One of a pair, this part reaches from a robot's finger round a hot vessel 90 mm in diameter and 1.5 kg in mass, and presses on it with 30 N, or 55 at the most. The finger ends in a tang 6 mm thick, 17 wide and 22 long, with two 3.4 holes on its middle line; measured from the tang's root at its inner edge, the holes are 6 and 16 down, and the gripped vessel's centre is 99 down and 5.5 inward, towards the other jaw. The vessel comes in from the open lower end, a soft lining 1.5 thick goes between it and the part, the surroundings are wet, and 2,000 are needed a year.

A straight jaw would let the vessel roll out, so this one is bowed: an arc of 43 inner and 52 outer radius, centred 96.5 down on the inner face. With the lining its radius is 41.5, slightly under the vessel's 45, so the vessel touches near both ends of the arc and is drawn to the middle. The tip hooks 28 mm past the arc's centre.

It is milled from 14 mm 6061 and anodised. A slot 6.1 wide takes the tang between two cheeks. One is countersunk and the other threaded M3, so there are no nuts.

At 55 N the slot's floor sees 55 × 0.077 = 4.2 N m on two cheeks of 3.95 x 17, or 11 MPa. The 9 x 14 arc takes 54 N from the contact near the tip on a lever of 52 mm, or about 15 MPa. Stiffness and a sound thread set the size, not strength.

The model, in CadQuery:

```python
"""Jaw. The tang's root at its inner edge is at X = -27.5, Y = -21.5; down is -Y, the other jaw lies toward -X, and Z = 0 is the middle of the thickness."""

import math
import cadquery as cq

CLEARANCE = {2: 2.4, 2.5: 2.9, 3: 3.4, 4: 4.5, 5: 5.5, 6: 6.6}
SUNK_HEAD = {2.5: (5.6, 1.55, 1.5), 3: (6.7, 1.85, 2)}  # ISO 10642
LINK_T = 14
JAW_GAP = 6.1
JAW_FACE, JAW_W, JAW_TOP, TANG = -27.5, 17, -21.5, 22
JAW_SCREWS = [(JAW_FACE + JAW_W / 2, JAW_TOP - 6), (JAW_FACE + JAW_W / 2, JAW_TOP - 16)]
BOW = (-118, 43, 52, -146)  # centre y, inner and outer radius, tip y


def jaw_blank():
    centre, inner, outer, tip = BOW
    neck = (JAW_FACE + JAW_W, centre + math.sqrt(outer**2 - JAW_W**2))
    tip_outer = JAW_FACE + math.sqrt(outer**2 - (tip - centre) ** 2)
    tip_inner = JAW_FACE + math.sqrt(inner**2 - (tip - centre) ** 2)
    return (
        cq.Workplane("XY", origin=(0, 0, -LINK_T / 2))
        .moveTo(JAW_FACE, JAW_TOP)
        .lineTo(JAW_FACE + JAW_W, JAW_TOP)
        .lineTo(*neck)
        .threePointArc((JAW_FACE + outer, centre), (tip_outer, tip))
        .lineTo(tip_inner, tip)
        .threePointArc((JAW_FACE + inner, centre), (JAW_FACE, centre + inner))
        .close()
        .extrude(LINK_T)
        .edges("|Z")
        .edges(cq.selectors.NearestToPointSelector((*neck, 0)))
        .fillet(4.5)
        .edges("|Z")
        .edges("<Y")
        .fillet(1.5)
    )


# The fork's slot, open at the top
slot = cq.Workplane("XY").box(24, 24, JAW_GAP, centered=(True, False, True)).translate(
    (JAW_FACE + JAW_W / 2, JAW_TOP - TANG, 0)
)

result = (
    jaw_blank()
    .cut(slot)
    .copyWorkplane(cq.Workplane("XY", origin=(0, 0, LINK_T / 2)))
    .pushPoints(JAW_SCREWS)
    .cskHole(CLEARANCE[3], SUNK_HEAD[3][0], 90, depth=LINK_T / 2)
    .pushPoints(JAW_SCREWS)
    .hole(3)
)
```
